A mask aligner's microscope views two marks at once through two objectives, set 18 to 60 mm apart. Each objective needs a slider. Both sliders share two guide rods and are identical.

Heights count from the objective's shoulder, depths from its axis.

- Objective: M12 x 0.75, 5 mm long, from below.
- Rods: hardened steel, 5.96 mm, 17 mm in front and behind, height 7 mm.
- Drive: M4 screw parallel to the rods, 21.5 mm in front, height -6 mm.
- Beam splitter: 10 mm cube, centre at height 25 mm.
- Prism: 15 mm, its underside at height 36 mm.
- Light guide socket: M10 x 1 neck, 7 mm long, entering from the front at height 25 mm. Its shoulder sits 26 mm in front.
- End stops: fixed plates round the drive screw, 38.95 mm from the microscope's centre plane, met when the axis is 30 mm out.
- Room below: a floor opening from 27 mm in front to 9 mm behind. Nothing may pass height -10 mm.
- Stray light must be kept down.
- 60 a year.

The closest spacing decides the width. With the axes 18 mm apart, two sliders fit only if each is under 18 mm, so this one is 17.9 mm wide. That also brings it to the end plates at exactly 30 mm.

It is milled from brass C360. Brass runs directly on the hardened rods, so the 6 mm bores need no bushes, and it takes the fine M12 x 0.75 thread cleanly. The outside is painted black against stray light, and so are the 8 and 14.5 mm bores: part of the guide's light goes straight through the splitter, and bare brass behind it would throw that light back and up into the image. The rod bores and the threads stay bare.

The light path is an 8 mm bore. From the top a 14.5 mm bore goes down to height 20 mm and holds the splitter, whose diagonal is 14.1 mm. It leaves 1.7 mm of wall on each side. The prism stands on the top face at 36 mm.

The socket's M10 thread is 10 mm deep, and a 5 mm bore carries its light on to the splitter.

The drive screw lies below the body, so a lug 9 mm wide reaches down into the floor opening and carries the M4 thread. It ends at -9.7 mm.

CAD program (OpenSCAD, mm):

```openscad
// Objective carriage.

$fn = 96;
eps = 0.01;

// Directions that a drilled face looks along, as rotations of +z
UP = [0, 0, 0];
DOWN = [180, 0, 0];
RIGHT = [0, 90, 0];
FRONT = [90, 0, 0];

BODY_Z = 332;
CARRIAGE_W = 17.9;
CARRIAGE_Z = 342;
CARRIAGE_H = 36;
ROD_Y = 17;
ROD_Z = 349;
FIBRE_Z = 367;
LEAD_Y = -21.5;
LEAD_Z = 336;

port = FIBRE_Z - CARRIAGE_Z;

// A box between limits in y and z; x lies evenly about 0.
module block(x, y, z) {
    translate([-x / 2, y[0], z[0]])
        cube([x, y[1] - y[0], z[1] - z[0]]);
}

// A hole into a face that looks along way.
module drill(d, depth, point, way = UP) {
    translate(point)
        rotate(way)
            translate([0, 0, -depth])
                cylinder(d = d, h = depth + eps);
}

module carriage() {
    difference() {
        union() {
            block(CARRIAGE_W, [-26, 26], [0, CARRIAGE_H]);
            // Lug for the lead screw, run 1 mm into the body
            block(CARRIAGE_W, [LEAD_Y - 4.5, LEAD_Y + 4.5], [BODY_Z + 0.3 - CARRIAGE_Z, 1]);
        }
        for (y = [-ROD_Y, ROD_Y])
            drill(6, CARRIAGE_W + eps, [CARRIAGE_W / 2, y, ROD_Z - CARRIAGE_Z], RIGHT);
        drill(4, CARRIAGE_W + eps, [CARRIAGE_W / 2, LEAD_Y, LEAD_Z - CARRIAGE_Z], RIGHT);
        drill(8, CARRIAGE_H + eps, [0, 0, CARRIAGE_H]);
        drill(14.5, CARRIAGE_H - port + 5, [0, 0, CARRIAGE_H]);
        drill(12, 8, [0, 0, 0], DOWN);
        drill(5, 26, [0, -26, port], FRONT);
        drill(10, 10, [0, -26, port], FRONT);
    }
}

carriage();
```
